A touch screen hangs on a swinging arm beside a robot's column, and this bracket holds the arm's upright pivot. Take x from the pivot's axis toward the column and z up from the bench. The column's flat face stands at x 16, with tapped M5 holes at y ±8, z 326 and 362; the arm ends in a tube 12 mm across and 64 mm long, which turns through about 210 degrees on an M6 bolt under a 0.5 mm spring washer, between z 312.8 and 377.2. Screen and arm weigh 4 kg, and stretched out they pull 300 mm from the pivot, or 12 N m. The room is indoors and dry, and 200 brackets a year are needed.

The pivot must be held above and below, so the bracket is a U: one strip, 30 mm wide, laser-cut from 4.76 mm S235, bent twice and powder coated. A milled block would do the same with far more waste.

The flanges stand 65.05 mm apart inside in bare steel, and 64.9 mm, within 0.3 mm, after coating. The tube and its washer pressed flat need 64.5 mm. A gap of just that would leave nothing for the powder, which takes about 0.15 mm of it, or for the bends' own error, and a coated bracket wouldn't take tube and washer. The washer springs out to fill the gap, and tightening the bolt sets the pivot's friction. The extra room is at the top, so the arm keeps its height. Each flange has a 6.6 mm hole and runs 10 mm past the axis. That hole's edge lies 3.2 mm from where the bend begins, and the screw holes' edges 5.7 mm at the bottom and 8.3 mm at the top. All are under two thicknesses, so holes cut in the flat strip would be pulled oval. All six are drilled after bending, the pivot's two in line.

The 12 N m becomes about 172 N, out at the top and in at the bottom. At the upper screws, 18.2 mm below the top flange's middle, the web is weakest, with 19 mm left between and beside the holes: 3,130 N mm / 72 mm³ = 43.5 MPa, far below yield.

The web's inside is 11.2 mm from the axis. Low button heads of 2.75 mm leave 2.5 mm to the tube.

The part in FreeCAD (millimetres):

```python
"""Column yoke."""

import FreeCAD as App
import Part
from FreeCAD import Vector


def grid(us, vs):
    return [(u, v) for u in us for v in vs]


def both(size, middle=0):
    return (middle - size, middle + size)


HEAVY = 4.76
CLEARANCE = {3: 3.4, 4: 4.5, 5: 5.5, 6: 6.6, 8: 9}
HALF_W = 310
COLUMN_W = 30
BRIDGE_HALF = HALF_W + COLUMN_W
YOKE_Z, YOKE_W, YOKE_SCREWS = (308, 382), 30, grid(both(8, 500), (326, 362))
ROOT = (-356, 500)
PLAY = 0.57  # opens the bare gap to 65.05, which leaves 64.9 after coating


def rounded_block(x0, x1, z0, z1, r):
    """A block as wide as the yoke, with its two edges at x1 along Y rounded."""
    block = Part.makeBox(x1 - x0, YOKE_W, z1 - z0, Vector(x0, -YOKE_W / 2, z0))
    edges = [e for e in block.Edges
             if abs(e.CenterOfMass.x - x1) < 1e-6 and abs(e.CenterOfMass.y) < 1e-6
             and e.BoundBox.YLength > YOKE_W / 2]
    return block.makeFillet(r, edges)


low, high = YOKE_Z[0], YOKE_Z[1] + PLAY
web, tip = -BRIDGE_HALF - ROOT[0], -10

outer = rounded_block(tip, web, low, high, 2 * HEAVY)
inner = rounded_block(tip - 1, web - HEAVY, low + HEAVY, high - HEAVY, HEAVY)
yoke = outer.cut(inner)

# Clearance holes for screws
holes = [Part.makeCylinder(CLEARANCE[5] / 2, HEAVY, Vector(web - HEAVY, y - ROOT[1], z), Vector(1, 0, 0))
         for y, z in YOKE_SCREWS]
holes.append(Part.makeCylinder(CLEARANCE[6] / 2, high - low, Vector(0, 0, low)))
yoke = yoke.cut(holes)

result = yoke.removeSplitter()
Part.show(result)
```
